Close the bottom of a robot's control cabinet, and complete the frame that its door seals on.

Datum: middle of the front lower edge, x right, y back, z up.
- Shell: 416 wide and 250 deep outside. It stands on the floor's edges and is joined to it for good. Its own front lips reach 30 in from each side.
- Door seal: 10 wide, pressed on the front face between z 6 and 16.
- Back panel with the electrics: lower edge at z 40. It must come out to the front.
- Mains cable: M16 gland from below at x 80, y 212.

The electrics hang on the back panel, so the floor carries only a tug on the mains cable. The cabinet must be earthed throughout and resist a damp mop. Sixty a year.

The floor is one flat face with one lip, so I laser-cut and fold it from 1.52 mm steel DC01. That welds easily to the shell and joins its earth path. Powder coating follows the welding and protects the edges too.

Folded, the floor is 416 x 250 mm. Its front lip stands 30 mm high. The bend's outside radius ends at z 3, so the seal has a flat face from 6 to 16. The back panel passes over the lip with 10 mm to spare.

The lip is 355.4 mm long. That leaves 0.3 mm to the shell's lips at each end, enough for the parts to come together before welding. The corner notches run 4.6 mm back into the floor, past the bend, so it folds without tearing. But the shell's lips are only 1.5 mm thick and don't cover them. As drawn, a hole of 29 x 3 mm stays open at each front corner, behind the seal, and a mop can wet the inside. Before the floor is made, each notch must shrink to a slit 2 mm wide at the end of the lip, as deep as now. The floor then runs on to the front edge under the shell's lips, and the weld closes what is left of the slits.

A 16.5 mm hole takes the M16 gland.

The part in OpenSCAD (millimetres):

```openscad
// Cabinet floor.

$fn = 96;

CELL = 30;
LEG_X = 480;
SHIM_THICK = 2;  // the cabinet slides in with this gap on each side, which is then packed at its screws

// Cabinet
wide = LEG_X - 2 * (CELL + SHIM_THICK);
deep = 250;
wall = 1.52;
lip = 30;

// Mains gland
spot = [80, 212];
d = 16;

half = wide / 2;
eps = 0.01;

function arc(centre, r, from, to, steps = $fn / 4) =
    [for (i = [0 : steps])
        let (a = from + (to - from) * i / steps)
        centre + r * [cos(a), sin(a)]];

// The section of a sheet with one square bend, of inside radius t.
module folded(deep, high, t) {
    centre = [2 * t, 2 * t];
    polygon(concat(
        [[0, high]],
        arc(centre, 2 * t, 180, 270),
        [[deep, 0], [deep, t]],
        arc(centre, t, 270, 180),
        [[t, high]]
    ));
}

difference() {
    rotate([90, 0, 90])
        linear_extrude(height = wide, center = true)
            folded(deep, lip, wall);

    // Front corners
    for (side = [0, 1])
        mirror([side, 0, 0])
            translate([half - lip - 0.3, -eps, -eps])
                cube([lip + 0.3 + eps, 3 * wall + eps, lip + 2 * eps]);

    translate([spot[0], spot[1], -eps])
        cylinder(d = d + 0.5, h = wall + 2 * eps);
}
```
